Long covers close the belt drives on both sides of a robot's fork, and the joint under each must keep out dust, oil mist and splashes. The wrist axis is the datum. Round it the cover's rim is a half circle of 50.6 mm radius; straight sides run back from it to 379.5 mm, where the corners have about 25.7 mm radius. The rim is 4 mm wide, with solid lugs inside it round eight M4 screws. These lie 0, 115, 230 and 345 mm behind the axis, 44.5 mm to either side. The faces are clamped 1.6 mm apart. Belts and pulleys fill the space inside the rim. Two per robot make 600 a year.

A flat ring of 2 mm NBR follows the rim and is squeezed by a fifth, to 1.6 mm. Its outer edge lies 0.1 mm inside the cover's along the sides, and stands out by 1 mm at the rear.

The ring is 4.5 mm wide, just over the rim's width, which keeps rubber away from the belts. The 4.5 mm screw holes lie at the inner edge of this strip and would be open on one side, so the ring widens inward at each screw to 39.5 mm from the centreline. That leaves 2.75 mm of rubber inside the hole and 3.75 mm outside.

The shape is the same for both sides when turned over. A laser cuts it from sheet without a die.

CAD program (FreeCAD, mm):

```python
"""Cover gasket. Under the rim of a fork cover."""

import math
import FreeCAD as App
import Part
from FreeCAD import Vector

CLEARANCE = {3: 3.4, 4: 4.5, 5: 5.5, 6: 6.6, 8: 9, 10: 11, 12: 13.5, 16: 17.5}

GASKET_T = 2


def oblong(x0, x1, y0, y1, r):
    box = Part.makeBox(x1 - x0, y1 - y0, GASKET_T, Vector(x0, y0, 0))
    return box.makeFillet(r, [e for e in box.Edges if e.BoundBox.ZLength > GASKET_T / 2])


FORK_R = 51
LID_X = -381
LID_WALL = 4
LID_SCREWS = (-345, -230, -115, 0)
LID_SCREW_Z = 44.5
LID_SPOTS = [(x, way * LID_SCREW_Z) for x in LID_SCREWS for way in (1, -1)]


def lid_outline(inset, x0, r):
    R = FORK_R - inset
    k = r * (1 - math.sqrt(0.5))
    wire = Part.Wire([
        Part.Arc(Vector(0, -R, 0), Vector(R, 0, 0), Vector(0, R, 0)).toShape(),
        Part.LineSegment(Vector(0, R, 0), Vector(x0 + r, R, 0)).toShape(),
        Part.Arc(Vector(x0 + r, R, 0), Vector(x0 + k, R - k, 0), Vector(x0, R - r, 0)).toShape(),
        Part.LineSegment(Vector(x0, R - r, 0), Vector(x0, r - R, 0)).toShape(),
        Part.Arc(Vector(x0, r - R, 0), Vector(x0 + k, k - R, 0), Vector(x0 + r, -R, 0)).toShape(),
        Part.LineSegment(Vector(x0 + r, -R, 0), Vector(0, -R, 0)).toShape(),
    ])
    return Part.Face(wire)


def lid_lugs(half):
    """Round a fork cover's screws, running out to the side."""
    return [oblong(x - half, x + half, *sorted((math.copysign(LID_SCREW_Z - half, y), 2 * y)), half - 0.5) for x, y in LID_SPOTS]


inset = LID_WALL + 1
window = lid_outline(inset, LID_X + inset, 26 - inset).extrude(Vector(0, 0, GASKET_T))
window = window.cut(lid_lugs(5))

gasket = lid_outline(0.5, LID_X + 0.5, 25.5).extrude(Vector(0, 0, GASKET_T))
gasket = gasket.cut(window)
gasket = gasket.cut([Part.makeCylinder(CLEARANCE[4] / 2, GASKET_T, Vector(x, y, 0)) for x, y in LID_SPOTS])

result = gasket.removeSplitter()
Part.show(result)
```
